Please close a soft finger cuff. It is a split cone of napped neoprene, 22.7 mm across at the rear and 18.8 at the front, and 20 mm long. The split is 14° wide and lies 120° round from the finger's back, on the thumb's side.

The closure sets the girth from 2 mm less to 4 mm more, and opens at once if the finger swells. The wearer works it with the other hand. An 8 mm wide sleeve runs along the middle of the back, and the finger's pad must stay clear. The cuff pulls at its ends with about 1.2 N. The number needed is 50 a year.

The cuff's nap can serve as the loop half of a fastener, so the tab is only a strip of hook tape, 1 mm thick and cut flat.

One end is sewn to the cuff over 22° on the palm side of the split. The tab then bridges the 14° and grips the nap over 45°, some 7 to 9 mm. That is enough to let out 4 mm and still hold. At 1.2 N the hooks are barely loaded.

The free end points to the finger's back, where the other hand can reach it. It stops 68° short of the middle of the back, clear of the sleeve.

The tab keeps 1 mm inside both rims of the cuff, so no hooks stand out to catch on clothes or skin. It has the cuff's taper and lies flat on it.

CAD program (FreeCAD, mm):

```python
"""Index tab."""

import math
import FreeCAD as App
import Part
from FreeCAD import Vector

CUFFS = {"index": (5.5, 14.6, -4), "middle": (12, 15.5, -11), "ring": (9, 18, -9), "little": (8, 18.3, -4)}
CLOTH_T = 2
CUFF_OPENINGS = {"index": -120, "middle": 95, "ring": 95, "little": 95}
CUFF_GAP, TAB_SEWN, TAB_HOOKED = 14, 22, 45  # degrees
TAB_T, TAB_INSET = 1, 1
FINGERS = {
    "index": ((-89, 32, 4.5), (-8, -2), (42, 26, 22), (10.5, 9.5, 9.3, 7.4)),
    "middle": ((-94, 10, 8), (-3, 7), (49, 30, 25), (10.5, 9.7, 9.3, 7.7)),
    "ring": ((-89, -10.5, 7), (3, 9), (46, 29, 25), (9.8, 8.8, 8.5, 6.8)),
    "little": ((-81, -28.5, 4), (6, 9), (36, 22, 18), (9, 8.4, 8.2, 6.8)),
}


def cuff_radius(finger, x):
    """Inside of a cuff as it is cut, x past the end joint: a cone that lies on the finger from rim to rim."""
    _, _, lengths, radii = FINGERS[finger]
    before, tip = CUFFS[finger][0], lengths[2] - radii[3]
    rear = radii[2] + (radii[1] - radii[2]) * before / lengths[1]
    return rear + (radii[3] - rear) * (x + before) / (tip + before)


def cuff_taper(finger):
    return math.atan(cuff_radius(finger, 0) - cuff_radius(finger, 1))


def on_cuff(finger, x, height):
    """Length and radius of the point so high over a cuff's inside."""
    taper = cuff_taper(finger)
    return Vector(x, cuff_radius(finger, x), 0) + Vector(math.sin(taper), math.cos(taper), 0) * height


def tab_layer(finger):
    """A tab's rims, the heights of its faces over the cuff's inside, and the angles of its ends; the free end points to the finger's back."""
    (before, after, _), opening = CUFFS[finger], CUFF_OPENINGS[finger]
    ends = (opening + math.copysign(CUFF_GAP / 2 + TAB_SEWN, opening), opening - math.copysign(CUFF_GAP / 2 + TAB_HOOKED, opening))
    return (TAB_INSET - before, after - TAB_INSET), (CLOTH_T, CLOTH_T + TAB_T), sorted(ends)


def wrap(finger, rims, heights, ends):
    (rear, front), (inside, outside) = rims, heights
    corners = [on_cuff(finger, *corner) for corner in ((rear, inside), (front, inside), (front, outside), (rear, outside))]
    profile = Part.Face(Part.makePolygon(corners + corners[:1]))
    profile.rotate(Vector(0, 0, 0), Vector(1, 0, 0), 90 - ends[1])
    return profile.revolve(Vector(0, 0, 0), Vector(1, 0, 0), ends[1] - ends[0])


finger = "index"

result = wrap(finger, *tab_layer(finger))
Part.show(result)
```
